A toothed belt runs along the front of a horizontal stainless beam, 50 mm deep, 120 high, 3 mm wall. Its return pulley sits beyond the beam's end and needs a support there.

From the beam's end and front face: the pulley turns on an M8 bolt 100 mm past the end and 40 mm above the beam's underside, and its 45 mm hub must seat in the plane of the front face. The belt's middle runs 25 mm in front of that plane. The bolt needs 15 mm of adjustment outward to tension the belt. An aluminium profile, 40 mm high and centred on the bolt's height, is screwed to the beam's front and runs 40 mm past its end. The belt's two runs together pull the pulley toward the beam with up to 2,200 N. The pulley has flanges. The beam is painted after welding. 12 a year.

The pulley's hub has to seat flush with the beam's face, so the simplest support is a flat plate that continues that face. It is 8 mm stainless 304, laser cut, 140 x 60 mm, and welded edge-on to the end of the beam. The aluminium profile lies across this joint, so the bead must be ground flush. On a square end, grinding would take most of the weld away. The front edge of that end therefore has a bevel for the bead, 3 mm long and 2 mm deep. If it were as deep as the beam's 3 mm wall, the plate would meet the beam on a mere edge. This way 1 mm of the wall butts against the plate, and TIG welding melts through that.

The belt pulls in front of the plate's middle, with a lever of 25 + 4 = 29 mm. That bends the plate with 2,200 × 29 / (60 × 8² / 6) = 100 MPa, and beside the slot, where 51 mm of its height is left, with 117 MPa. 304 yields at about 210 MPa. The beam's 3 mm wall behind the weld would be the weak place. However, the pull swings the plate forward, against the back of the aluminium profile. This overlaps it by 40 mm and props it with about 2,200 × 26.5 / 40 = 1,460 N.

The bolt's slot is 9 mm wide and lets the axis move from 100 to 115 mm past the beam. Shifting the belt by one 10 mm tooth in its clamp moves the pulley 5 mm, so the slot covers three teeth. Beyond it 20 mm of plate remains.

The slot lies along the belt's pull, so only the bolt's grip keeps the belt tight. Tightened to 11 kN, a stainless M8 bolt holds 2 × 0.15 × 11,000 = 3,300 N on bare steel, against 2,200 N. Painted all over like the beam, the plate couldn't be trusted with that, as paint creeps under the hub and the nut. Both faces round the slot are therefore masked before painting; stainless steel can stay bare there. The nut gets a washer of 24 x 2 mm, which bears on 7.5 mm at each side of the slot, where the nut alone would bear on only 2 mm.

The part in build123d (millimetres):

```python
"""Idler bracket. The idler's bolt is set in the slot to tension the belt.

The origin is on the plate's front face, at the bolt's place nearest the beam. x runs toward the beam, whose end is at x = 100, y to the back and z up.
BEAM_X and TRAVERSE_IDLER_X are counted from the middle of the machine.
"""

from build123d import *

X = Vector(1, 0, 0)
Y = Vector(0, 1, 0)
Z = Vector(0, 0, 1)
CLEAR = {4: 4.5, 5: 5.5, 6: 6.6, 8: 9, 10: 11, 12: 13.5, 14: 15.5, 16: 17.5}  # ISO 273 clearance holes
BEAM_X = (-190, 2415)
TRAVERSE_IDLER_X = -290


def span(size):
    return size if isinstance(size, tuple) else (-size / 2, size / 2)


def prism(sketch, axis, size, mode=Mode.ADD):
    """Extrudes a sketch drawn in (y, z), (x, z) or (x, y) along X, Y or Z."""
    start, end = span(size)
    plane = Plane.YZ if axis == X else Plane.XZ if axis == Y else Plane.XY
    extrude(Pos(axis * start) * plane.location * sketch, end - start, dir=axis, mode=mode)


def outline(points, radius=0):
    with BuildSketch() as sketch:
        with BuildLine():
            Polyline(*points, close=True)
        make_face()
        if radius:
            fillet(sketch.vertices(), radius)
    return sketch.sketch


def oblong(u, v, radius=0):
    (u0, u1), (v0, v1) = span(u), span(v)
    return outline([(u0, v0), (u1, v0), (u1, v1), (u0, v1)], radius)


def slot(a, b, width):
    with BuildSketch() as sketch:
        SlotCenterPoint((Vector(a) + Vector(b)) / 2, b, width)
    return sketch.sketch


with BuildPart() as piece:
    prism(oblong((-40, BEAM_X[0] - TRAVERSE_IDLER_X), 60, 2), Y, (0, 8))
    prism(slot((-15, 0), (0, 0), CLEAR[8]), Y, (0, 8), Mode.SUBTRACT)  # both faces round it are masked before painting
    end = BEAM_X[0] - TRAVERSE_IDLER_X
    prism(outline([(end - 3, 0), (end, 0), (end, 2)]), Z, 62, Mode.SUBTRACT)  # bevel for the weld, which is ground flush

result = piece.part
```
